The wall inside a track frame that takes the push of the track's recoil spring.

- Datum: the spring's axis, at the wall's front face.
- Push: up to 126 kN to the rear, from a round seat that bears out to 172 mm diameter.
- The seat has a 78 mm spigot, 13 mm long, then a cone. It arrives from the front and must find its place in the wall.
- Side walls: inner faces 120 mm left and right. Top plate: underside 94 mm above. Both are structural steel, with a seam along each upper corner.
- Two ribs, 10 mm thick and 90 mm deep, stand behind the wall from side to side, 53 mm above and below the axis.
- Track rollers reach up to 85 mm below the axis.
- Wet, with grit. Quantity: 300 a year.

The 126 kN has to reach the side walls. Spread over the seat's 172 mm, it bends the wall with 63 kN × (120 − 43) mm = 4.9 kN m. A 25 mm plate alone, cut down to 91 mm of height by the hole, would see about 510 MPa, more than S355 can bear. Together with the two ribs the stress falls to about 80 MPa.

The plate is 240 mm wide, to meet both side walls, and 170 mm high. Its lower edge lies 76 mm below the axis, 9 mm above the rollers' reach. The upper corners are cut off by 15 mm to clear the seams.

The hole is 79 mm, 1 mm over the spigot, so the seat is located without a tight fit in a welded frame. Laser cutting gives outline and hole in one pass.

The part in build123d (millimetres):

```python
"""Thrust wall, drawn flat: x runs across, y is the height above the ground, z goes through the thickness.

The spring's axis lies at x = 0, y = 301. Both faces are alike, so either may be the front.
"""

from build123d import *

SPRING_Z = 301  # height of the spring's axis above the ground
TOP_T = 15
THRUST_T = 25
FRAME_TOP = 410
WALL_X = 120  # inner face of both walls
WEB_BOTTOM, WEB_SNIPE = 225, 15  # cross plates inside the box
SEAT_SPIGOT_D = 78


def web_outline():
    """Fills the box above the rollers; the top corners clear the seams."""
    with BuildSketch() as web:
        with Locations((0, WEB_BOTTOM)):
            Rectangle(2 * WALL_X, FRAME_TOP - TOP_T - WEB_BOTTOM, align=(Align.CENTER, Align.MIN))
        chamfer(web.vertices().group_by(Axis.Y)[-1], WEB_SNIPE)
    return web.sketch


with BuildPart() as web:
    extrude(web_outline(), amount=THRUST_T)
    with Locations((0, SPRING_Z)):
        Hole(SEAT_SPIGOT_D / 2 + 0.5)

result = web.part
```
